An oven turns a grill basket through this axle, which stands on the basket's 1.2 mm stainless end plate in a 4.6 mm hole. Outward from the plate's outer face, the oven's socket for a 5 mm square begins at 27.7 to 29.2 mm, depending on the basket's end float, and is 14 mm deep; at least 8 mm must stay engaged, and the cook has to find the socket by feel with a glove on. It carries 0.3 N·m at stall and up to 13 N of weight at 230 °C, has room 11 mm across and 2 mm deep behind the plate, and is made 50,000 times a year.

The socket settles the section, so I start from drawn 5 mm square bar and leave its flats as they come. A length of 39.7 mm engages 10.5 to 12 mm over the float and stays 2 mm off the socket's bottom. The tip is turned to a 45° cone, 3 mm across at its face, so it enters the square however the basket is turned. A 4.6 mm face would leave (5 - 4.6) / 2 = 0.2 mm of aim to each side, which is too little for a gloved hand; 3 mm gives 1 mm. The cone runs back 1.9 mm, which keeps at least 10.5 - 1.9 = 8.6 mm of full square in the socket.

The other end has a 4.4 mm round tenon that goes through the plate and is riveted into a head 7 mm across and 0.8 mm high. This is the weakest section. If the socket bears only where the flats end, 1 mm behind the tip's face, 13 N x 38.7 mm = 503 N·mm gives 60 MPa, and the stall torque adds 18 MPa of shear. A round tenon alone could slip, so the head is also welded to the plate.

That calls for a steel that can be both riveted and welded, and 304 does both without rusting. The stub is made complete on an automatic lathe.

The part in CadQuery (millimetres):

```python
"""Drive stub."""

import cadquery as cq

FRAME_D = 2.5  # rim and lid frame
WIRE_D = 2  # floor, walls and the lid's grid
SETDOWN = 0.3  # resistance welding melts crossed pieces this far into each other; they are drawn overlapping
RIM_X = 102.5
ON_RIM = (WIRE_D + FRAME_D) / 2 - SETDOWN
END_X = RIM_X + ON_RIM
SPIT_L = 275
PLATE_T = 1.2
RIB_H = 0.8
SQUARE, SQUARE_R = 5, 0.5  # for a fryer with a 5 mm square spit coupling
IDLER_L = 21
TIP_D = 3  # leaves 1 mm of aim to each side in the socket
TIP_CHAMFER = 1.9  # runs out past the square's corners
TENON_D = 4.4
RIVET_D, RIVET_H = 7, 0.8
TENON_L = round(PLATE_T + RIVET_H * (RIVET_D / TENON_D) ** 2, 1)  # before it is riveted
PLATE_X = END_X + WIRE_D / 2 - SETDOWN + RIB_H + PLATE_T
DRIVE_L = SPIT_L - 2 * PLATE_X - IDLER_L
riveted = True
length = DRIVE_L
face_d = TIP_D

stub = cq.Workplane("XY").rect(SQUARE, SQUARE).extrude(length).edges("|Z").fillet(SQUARE_R)
tip = (
    cq.Workplane("XZ")
    .polyline([
        (face_d / 2, length),
        (face_d / 2 + TIP_CHAMFER, length - TIP_CHAMFER),
        (face_d / 2 + TIP_CHAMFER, length),
    ])
    .close()
    .revolve(360, (0, 0), (0, 1))
)
stub = stub.cut(tip)
tenon = cq.Workplane("XY").circle(TENON_D / 2).extrude(-PLATE_T if riveted else -TENON_L)
stub = stub.union(tenon)
if riveted:
    rivet = cq.Workplane("XY").workplane(offset=-PLATE_T).circle(RIVET_D / 2).extrude(-RIVET_H)
    stub = stub.union(rivet)

result = stub
```
